The electrical connections of a robot's base come together on this panel, which closes the window in the base's rear. Measure from the base's centreline and the table, in mm.

The base's rear face is flat from z 11 to 168 and 106 wide at z 160. Its window is 85 wide, z 18.5 to 152.5. M4 threads are at x ±47.5, z 28, 83.5, 105 and 144.

Outside, a cable box covers z 96 to 155, 66 wide inside; eight cables, the 200 V motor leads among them, pass into it with their plugs on, through an oval rubber grommet made for a 56 x 24 slot in 2 mm sheet; its wall is 1.5 thick. A battery cover, 106 x 23, is centred at z 83.5; its cell holder, 74 x 17, reaches inward.

The panel also carries:
- two round sockets: Ø24 body, 32 mm square flange, M3 on 25 x 25;
- two 15-pole D-subs, whose plug hoods are 43 wide;
- a 68 x 28 circuit board inside, holes on 60 x 20;
- an M4 earth connection.

Indoor use, plugs pulled by hand. 1,200 a year.

Many openings in one flat piece suit laser cutting, which needs no tool at this volume. I choose 2 mm DC01: it is stiff enough for plugs pulled by hand, and it takes pressed-in standoffs and an earth stud, so the board and earth need no loose nuts outside. Bare DC01 rusts even indoors, so the panel is painted. The earth stud and a seat of 10 mm diameter round it, on the inside, are masked, so that the earth terminal meets bare steel.

The box and battery cover fix the upper half. A 56 x 24 slot at z 112 opens into the box. Its grommet keeps the cables off the cut edge, and leaves 53 x 21 for the plugs. The board's standoffs stand above it, centred at z 137. A 76 x 18 window at z 83.5 clears the cell holder by 1 mm at each end.

That leaves the space below z 72 for the sockets. The round ones stand at z 37, 42 mm apart, with 10 mm between their flanges. The D-subs are at z 62, 44 mm apart, which leaves 1 mm between two hoods. The panel is 106 mm wide, the full flat width at its top, and runs from z 13 to 160.

The model, in CadQuery:

```python
"""Rear panel, drawn flat: x runs across from the base's centreline, y is the height above the table (the brief's z), and z runs outward from the base's rear face."""

import math

import cadquery as cq

SHEET = 2
PANEL_HALF, PANEL_Z, PANEL_SCREW_X = 53, (13, 160), 47.5
PANEL_SCREWS = [(side * PANEL_SCREW_X, 28) for side in (-1, 1)]
BOX_SCREWS = [(side * PANEL_SCREW_X, z) for side in (-1, 1) for z in (105, 144)]
HARNESS_SLOT = (56, 24)
HARNESS_SLOT_Z = 112
CONNECTORS, CONNECTOR_D, CONNECTOR_PITCH = [(side * 21, 37) for side in (-1, 1)], 24, 25
REAR_DSUBS = [(side * 22, 62) for side in (-1, 1)]  # room for hoods up to 43 wide
BATTERY_Z = 83.5
HATCH = (76, 18)
HATCH_SCREWS = [(side * PANEL_SCREW_X, BATTERY_Z) for side in (-1, 1)]
PANEL_EARTH = (0, CONNECTORS[0][1])
BOARD_HOLES = (60, 20)
BATTERY_BOARD_Z = 137
DSUB_PITCH, DSUB_SIDE_ANGLE, JACK_HOLE = 33.3, 80, 3.2  # 15-pin D-sub, IEC 60807 size DA
DSUB_CUTOUT, DSUB_CUTOUT_CORNER = (28.8, 11.4), 3.35  # the standard cut-out for a socket behind its panel, which the plug's shell enters
CLEAR = {3: 3.4, 4: 4.5, 5: 5.5, 6: 6.6}
STUD = (4, 10)
STANDOFF_D = 4.2


def grid(size, centre=(0, 0)):
    return [(centre[0] + a * size[0] / 2, centre[1] + b * size[1] / 2) for a in (-1, 1) for b in (-1, 1)]


def dsub_cutout():
    """Its wide side lies toward -y, as the socket's does."""
    width, height = (size - 2 * DSUB_CUTOUT_CORNER for size in DSUB_CUTOUT)
    top = width - 2 * height / math.tan(math.radians(DSUB_SIDE_ANGLE))
    return (
        cq.Workplane("XY")
        .polyline([(-width / 2, -height / 2), (width / 2, -height / 2), (top / 2, height / 2), (-top / 2, height / 2)])
        .close()
        .offset2D(DSUB_CUTOUT_CORNER)
        .extrude(SHEET)
    )


REAR_JACKS = [(x + side * DSUB_PITCH / 2, z) for x, z in REAR_DSUBS for side in (-1, 1)]
CONNECTOR_SCREWS = [spot for centre in CONNECTORS for spot in grid((CONNECTOR_PITCH, CONNECTOR_PITCH), centre)]
PANEL_STANDOFFS = grid(BOARD_HOLES, (0, BATTERY_BOARD_Z))

rounds = [(CLEAR[4], PANEL_SCREWS + BOX_SCREWS + HATCH_SCREWS), (STUD[0], [PANEL_EARTH]), (CONNECTOR_D + 0.5, CONNECTORS), (JACK_HOLE, REAR_JACKS), (CLEAR[3], CONNECTOR_SCREWS), (STANDOFF_D, PANEL_STANDOFFS)]

panel = (
    cq.Workplane("XY", origin=(0, PANEL_Z[0], 0))
    .box(2 * PANEL_HALF, PANEL_Z[1] - PANEL_Z[0], SHEET, centered=(True, False, False))
    .edges("|Z")
    .fillet(5)
)

for d, places in rounds:
    panel = panel.faces(">Z").workplane(origin=(0, 0, 0)).pushPoints(places).hole(d)

harness_slot = cq.Workplane("XY").center(0, HARNESS_SLOT_Z).slot2D(*HARNESS_SLOT).extrude(SHEET)
hatch = cq.Workplane("XY").center(0, BATTERY_Z).rect(*HATCH).extrude(SHEET).edges("|Z").fillet(1.5)
panel = panel.cut(harness_slot).cut(hatch)

for x, z in REAR_DSUBS:
    panel = panel.cut(dsub_cutout().translate((x, z, 0)))

result = panel
```
